On a robot vacuum cleaner's right side, this housing covers the wheel and its swinging arm from above, in mm from the floor and the robot's centre, front at -y. It stands on a deck at z 38 with screws from below at (-123, -55), (-141.8, 4), (-126, 36) and (-99, -17.5), under a shell at z 57.3; the 54 x 16 wheel's centre is (-108, 15, 27), and the 28 high arm, between x -117 and -137, pivots at y -34.3, z 35.5 on a 28 mm sleeve inboard and a 7 mm stub outboard, both of which it must hold down. It stops the arm's upward swing against 13 N at the wheel, leaves room for the arm's horn, which stands up between x -133 and -135 and reaches 21.2 mm from the pivot, anchors the 6.4 mm thick spring that hangs in this horn and pulls 10.7 N from the front at (-134, 36.7, 51), and seats a 5.3 x 13.3 switch above the sleeve at x -106.5, base at z 51.1; 100,000 a year, in dust.

One piece does five jobs here: dust cover, upper half of both pivot bearings, arm stop, spring anchor and switch seat. That keeps their positions true to each other. As a dust cover it is not tight: the horn and the spring leave through a slot in the roof over the arm, about 7 x 42 mm, and some dust comes up there. It is moulded in PA6-GF30, because the spring pulls all the time and plain plastics would creep more.

The height is tight. The tyre's top is at z 54; with 1.2 mm of air and a 1.8 mm crown the roof ends at 57, 0.3 mm under the shell.

Over the arm the hollow has nearly the arm's own radius. The arm therefore rests along its length at the top stop and not on one point.

The spring hooks into a 2.2 mm eye in an upright fin, whose foot is 16 mm long in the direction of pull. A slide forms the eye. Round posts on the 2 mm flange give the screws about 7 mm of thread.

CAD program (CadQuery, mm):

```python
"""Right wheel housing."""

from math import asin, cos, degrees, radians
import cadquery as cq

THIN = 2
SLIGHT = 0.6
SHUT = 3
CORNER, ROOT = 1, 0.8  # radii of inside corners between walls, and at the roots of ribs and posts
BOSS = 6.4
PILOT = 2.5
BODY_R = 160
HEIGHT = 72
DECK = 35.5
DECK_TOP = 38
PINION, WHEEL_GEAR = (0.5, 12, 0.3, 20), (0.5, 36, -0.3, 20)
LAST_PINION, AXLE_GEAR = (0.7, 12, 0.2, 25), (0.7, 28, -0.2, 25)


def centres(a, b):
    return a[0] * (a[1] + b[1]) / 2


WHEEL_R = 27
WHEEL_Y = 15
STAGE = centres(PINION, WHEEL_GEAR)
ARM = 3 * STAGE + centres(LAST_PINION, AXLE_GEAR)
ARM_SLOPE = degrees(asin((DECK - WHEEL_R) / ARM))
PIVOT_Y = WHEEL_Y - ARM * cos(radians(ARM_SLOPE))
CASE_X, CASE_R, CASE_DEEP, SLEEVE, TRUNNION_D = 119, 14, 14, 14, 7
ARM_INNER, ARM_OUTER = CASE_X - THIN, CASE_X + CASE_DEEP + 2 * THIN
SPRING_X = CASE_X + CASE_DEEP + 1
ANCHOR_Y = 34
ANCHOR_Z = 51
ANCHOR_EYE = (ANCHOR_Y + 2.7, ANCHOR_Z)
EYE_D = 2.2
HOUSING_SCREWS = [(123, -55), (141.8, 4), (126, 36), (99, -17.5)]
DROP_SWITCH, DROP_SWITCH_X, DROP_SWITCH_Z = (5.3, 13.3, 6.5), 106.5, DECK + CASE_R + 1.6


def level(z):
    return cq.Workplane("XY", origin=(0, 0, z))


def patch(x0, x1, y0, y1, z, height, taper, radius=0.3):
    """A tapered block on a rounded rectangle between four edges."""
    outline = cq.Sketch().rect(x1 - x0, y1 - y0).vertices().fillet(radius)
    return (
        cq.Workplane("XY", origin=((x0 + x1) / 2, (y0 + y1) / 2, z))
        .placeSketch(outline)
        .extrude(height, taper=taper)
    )


def bosses(points, z0, z1, d=BOSS):
    """Round posts that taper from z0 to z1."""
    return level(z0).pushPoints(points).circle(d / 2).extrude(z1 - z0, taper=SLIGHT)


def inside_corners(part):
    """The edges along which two faces meet in a sharp inside corner."""
    body = part.solids().val()

    def is_inside_corner(edge):
        middle = edge.positionAt(0.5)
        normals = [face.normalAt(middle) for face in edge.ancestors(body, "Face")]
        if len(normals) != 2 or normals[0].cross(normals[1]).Length < 0.5:
            return False
        # in front of one face and behind the other there is material only at an inside corner
        return body.isInside(middle + (normals[0] - normals[1]) * 0.05)

    return part.edges().filter(is_inside_corner)


def across(profile, x0, x1, z0=DECK_TOP):
    """A side profile in y and z, kept from x0 to x1; its flanks lean in from z0 upwards."""
    flanks = (
        level(z0)
        .center((x0 + x1) / 2, 0)
        .rect(x1 - x0, 2 * BODY_R)
        .extrude(HEIGHT - z0, taper=SLIGHT)
    )
    return profile.intersect(flanks)


def disc(y, z, r):
    return cq.Workplane("YZ").center(y, z).circle(r).extrude(BODY_R)


def arm_profile(grow):
    """A wheel arm at its top stop, seen from the side."""
    return (
        cq.Workplane("YZ")
        .center((PIVOT_Y + WHEEL_Y) / 2, (DECK + WHEEL_R) / 2)
        .slot2D(ARM + 2 * (CASE_R + grow), 2 * (CASE_R + grow), -ARM_SLOPE)
        .extrude(BODY_R)
        .union(disc(PIVOT_Y, DECK, CASE_R + grow + 0.18))
    )


def wheel_room(grow=0.0):
    """What the left wheel housing covers: wheel, gearcase and sleeve."""
    room = across(disc(WHEEL_Y, WHEEL_R, WHEEL_R + 1.2 + grow * 0.9), 98.8 - grow, ARM_INNER + 0.3 + grow)
    if not grow:
        room = room.edges("%ELLIPSE").fillet(CORNER)
    room = room.union(across(arm_profile(0.02 + grow), ARM_INNER - 0.3 - grow, ARM_OUTER + 0.3 + grow))
    if not grow:
        room = room.faces(">X").edges().filter(lambda edge: edge.Center().z > DECK_TOP + 1).fillet(CORNER)
    return room.union(across(disc(PIVOT_Y, DECK, CASE_R + 0.2 + grow), ARM_INNER - SLEEVE - 1, ARM_INNER + 1))


def spring_slot():
    """The room that the horn and the spring take out of the left wheel housing."""
    return patch(SPRING_X - 4, ARM_OUTER + 0.2, PIVOT_Y - 10, -2, DECK_TOP + 4, 15, -SHUT, radius=1)


def make_left_wheel_housing():
    inner = ARM_INNER - SLEEVE - 1
    housing = wheel_room(THIN).union(level(DECK_TOP).circle(BODY_R).extrude(THIN))
    housing = inside_corners(housing).fillet(ROOT)

    # the flange's outline
    outline = (
        level(DECK_TOP)
        .polyline([(inner, -54), (136.5, -54), (140, -50.5), (141, -30), (141, 44), (96.4, 44), (96.4, -18), (inner, -18)])
        .close()
        .extrude(HEIGHT - DECK_TOP)
        .union(level(DECK_TOP).pushPoints(HOUSING_SCREWS).circle(BOSS / 2 + 0.4).extrude(HEIGHT - DECK_TOP))
    )
    housing = housing.intersect(outline)
    housing = housing.union(bosses(HOUSING_SCREWS, DECK_TOP + THIN, DECK_TOP + 9, BOSS - 0.4))

    # the spring's anchor
    fin = (
        cq.Workplane("YZ")
        .polyline([(ANCHOR_Y - 8, DECK_TOP + 1), (ANCHOR_Y + 8, DECK_TOP + 1), (ANCHOR_Y + 5.5, ANCHOR_Z + 3.5),
                   (ANCHOR_Y + 0.1, ANCHOR_Z + 3.5), (ANCHOR_Y, ANCHOR_Z - 4)])
        .close()
        .moveTo(*ANCHOR_EYE)
        .circle(EYE_D / 2)
        .extrude(BODY_R)
    )
    housing = housing.union(across(fin, SPRING_X - 1.3, SPRING_X + 1.3, DECK_TOP + 1))
    # the roots of the anchor and of the post beside it
    roots = cq.selectors.BoxSelector(
        (SPRING_X - 12, ANCHOR_Y - 8, DECK_TOP + THIN - 0.1),
        (SPRING_X + 2, ANCHOR_Y + 9, DECK_TOP + THIN + 0.1),
        boundingbox=True,
    )
    housing = housing.edges(roots).fillet(ROOT)

    # pocket of the drop switch
    housing = housing.union(
        patch(DROP_SWITCH_X - 4.2, DROP_SWITCH_X + 4.2, PIVOT_Y - 8.3, PIVOT_Y + 8.3,
              DECK + 11, DROP_SWITCH_Z + 3 - DECK - 11, SLIGHT)
    )
    housing = housing.cut(
        level(DROP_SWITCH_Z)
        .center(DROP_SWITCH_X, PIVOT_Y)
        .rect(DROP_SWITCH[0] + 0.2, DROP_SWITCH[1] + 0.2)
        .extrude(3)
    )

    housing = housing.cut(wheel_room())
    housing = housing.cut(across(disc(PIVOT_Y, DECK, CASE_R + 0.2), inner - 5, inner + 2))
    housing = housing.cut(across(disc(PIVOT_Y, DECK, TRUNNION_D / 2 + 0.1), ARM_OUTER - 1, ARM_OUTER + 6))
    housing = housing.cut(spring_slot())
    housing = housing.cut(
        level(DECK + CASE_R - 1)
        .center(DROP_SWITCH_X, PIVOT_Y)
        .circle(3 / 2)
        .extrude(DROP_SWITCH_Z - (DECK + CASE_R - 1))
    )
    # deep holes, which narrow towards their floor so that the core pins come out
    return housing.cut(bosses(HOUSING_SCREWS, DECK_TOP, DECK_TOP + 7.7, PILOT))


result = make_left_wheel_housing().mirror("YZ")
```
